A connector box sits on the flat top of a motor frame, and this piece keeps water and oil out of the joint to IP65. From the axis of the box's receptacle, with x toward the shaft, the foot reaches 22.5 back, 30.5 forward at its corners and 3 more at the middle of its bowed front; it is 42.6 across, with corners of 3.5 and walls 3 thick. Four metal feet, 6.6 across, on a 31.8 square hold the box 0.8 off the frame, and a screw with a sealing washer under its head passes through each, into a thread that goes right through the frame's wall. Round the screws the box has columns, which reach 3.6 inward from each screw's axis. Inside, a grommet brim of 18 lies at x = -10 and an earth lug of 8 at x = 23.5, 10 off centre; both must stay free. The joint is warm, and 20,000 are needed a year.

The metal feet fix the gap at 0.8, so the thickness sets the squeeze: a 1 mm sheet is pressed by 20%, however hard the screws are tightened. NBR withstands oil.

The outline follows the foot. The strip is 3.2 wide, just over the wall that presses on it, which leaves 0.3 beside the grommet's brim as cut. Pressed, the rubber swells inward by 0.3 to 0.4 and may touch the brim's edge, but the wall ends 0.5 short of the brim, so it is neither covered nor pinched. At each screw it widens into a pad, which closes the rubber round the hole and holds the gasket in place on the foot. The joint is sealed there by the strip outside the hole, at least 2.0 wide and all under the wall. The pad can't stop water that creeps down the screw: the column presses only 0.2 of it beyond the hole, and the thread leads on into the motor. The sealing washers under the screws' heads keep that water out, and must not be left off. The holes are 6.8, for feet of 6.6, and at least 1.8 of rubber remains round them. The pads' inner corners are rounded, which clears the earth lug.

The shape is flat and has no fine detail, so a steel-rule die cuts it from sheet in one stroke.

The part in CadQuery (millimetres):

```python
"""Box gasket."""

import cadquery as cq

POWER_PITCH = 31.8
BOX_FOOT = (22.5, 30.5, 42.6)
BOX_BOW = 3
BOX_CORNER = 3.5
GASKET_T = 1
FOOT_D = 6.6
STOP_PLAY = 0.2


def square_of(pitch):
    half = pitch / 2
    return [(half, half), (-half, half), (-half, -half), (half, -half)]


def box_outline(behind, before, across, inset=0):
    """A rectangle with round corners and a bowed front."""
    behind, before, y = behind - inset, before - inset, across / 2 - inset
    return (
        cq.Workplane("XY")
        .moveTo(before, -y)
        .threePointArc((before + BOX_BOW, 0), (before, y))
        .lineTo(-behind, y)
        .lineTo(-behind, -y)
        .close()
        .extrude(GASKET_T)
        .edges("|Z")
        .fillet(BOX_CORNER if not inset else 1.5)
    )


def box_columns(reach):
    """Pads round the four screws, which run into the strip."""
    columns = cq.Workplane("XY")
    for x, y in square_of(POWER_PITCH):
        out_x, out_y = (-6 if x < 0 else 0), (6 if y > 0 else -6)
        pad = (
            cq.Workplane("XY")
            .center(x + out_x, y + out_y)
            .rect(2 * (reach + abs(out_x)), 2 * (reach + abs(out_y)))
            .extrude(GASKET_T)
            .edges("|Z")
            .fillet(reach - 0.3)
        )
        columns = columns.add(pad)
    return columns.combine()


columns = box_columns(5.2)
window = box_outline(*BOX_FOOT, 3.2).cut(columns)
holes = (
    cq.Workplane("XY")
    .pushPoints(square_of(POWER_PITCH))
    .circle((FOOT_D + STOP_PLAY) / 2)
    .extrude(GASKET_T)
)
gasket = box_outline(*BOX_FOOT).cut(window).cut(holes)

result = gasket
```
